Two rails join the front and rear halves of a small vehicle's steel frame near the ground. Design one; 400 are needed a year. Datum: the middle of its length and its underside.

- It fits between two steel bulkheads whose faces are 554 apart
- Frame plates lie under its last 50 at each end
- A belly pan is fixed below at 0 and ±205
- A battery tray rests on top, 25 above the datum, fixed at ±30; skirt brackets are fixed on top at ±120
- Braces 20 square land on top at ±150, leaning 25 degrees along the rail
- A bumper knock sends 3 kN along it, from the end plates to the braces
- Battery and electronics add about 170 N to the pair
- Spray, salt and stones from below

The tray fixes the height at 25 mm, and braces, plates and screws all want flat faces. A square tube, 25 × 25 × 2 in S235, gives both and welds to the steel round it. It is a common size that needs only a saw and a drill.

I cut it 554 mm long, square at both ends, to butt against the bulkheads. The 3 kN alone gives 3,000 / 170 mm² = 18 MPa beside a screw hole. The leaning braces also bend the rail; I expect about 150 MPa at the worst point, which is to be tested against the steel's 235.

The wall is thick enough for 4.2 mm tapping screws, so no nuts have to be reached inside. Three 3.3 mm pilots face down for the pan and four face up for tray and brackets. Each goes through one wall only. They also let air out while the powder coat cures.

The model, in CadQuery:

```python
"""Lower rail, drawn along z with y up. Its origin is the middle of the tube's axis, 12.5 above the underside."""

import cadquery as cq

PLATE = 4
TUBE, TUBE_WALL, TUBE_BORE_R = 25, 2, 1
TRIM_PILOT = 3.3
WHEELBASE = 670  # between the vehicle's two axles
AXLE_Y = WHEELBASE / 2
RAIL_X = 195
TUNNEL = 108
BAY_Y = AXLE_Y - TUNNEL / 2 - PLATE
PAN_SCREW_Y = (-205, 0, 205)
STAY_Y = (120, 545)
TRAY_SCREWS = [(x, y) for x in (-RAIL_X, RAIL_X) for y in (-30, 30)]


def holes(d, depth, at):
    """Cutters for holes, from the XZ plane along its normal, -y."""
    return cq.Workplane("XZ").pushPoints(at).circle(d / 2).extrude(depth)


def tube(length, width=TUBE, height=TUBE, wall=TUBE_WALL):
    """A length of tube along z, about its middle."""
    bore = (
        cq.Workplane("XY")
        .box(width - 2 * wall, height - 2 * wall, length)
        .edges("|Z")
        .fillet(TUBE_BORE_R)
    )
    return (
        cq.Workplane("XY")
        .box(width, height, length)
        .edges("|Z")
        .fillet(wall + TUBE_BORE_R)
        .cut(bore)
    )


RAIL_TOP_HOLES = [y for _, y in TRAY_SCREWS[:2]] + [-STAY_Y[0], STAY_Y[0]]

rail = (
    tube(2 * BAY_Y)
    .cut(holes(TRIM_PILOT, TUBE, [(0, y) for y in PAN_SCREW_Y]))
    .cut(holes(TRIM_PILOT, -TUBE, [(0, y) for y in RAIL_TOP_HOLES]))
)

result = rail
```
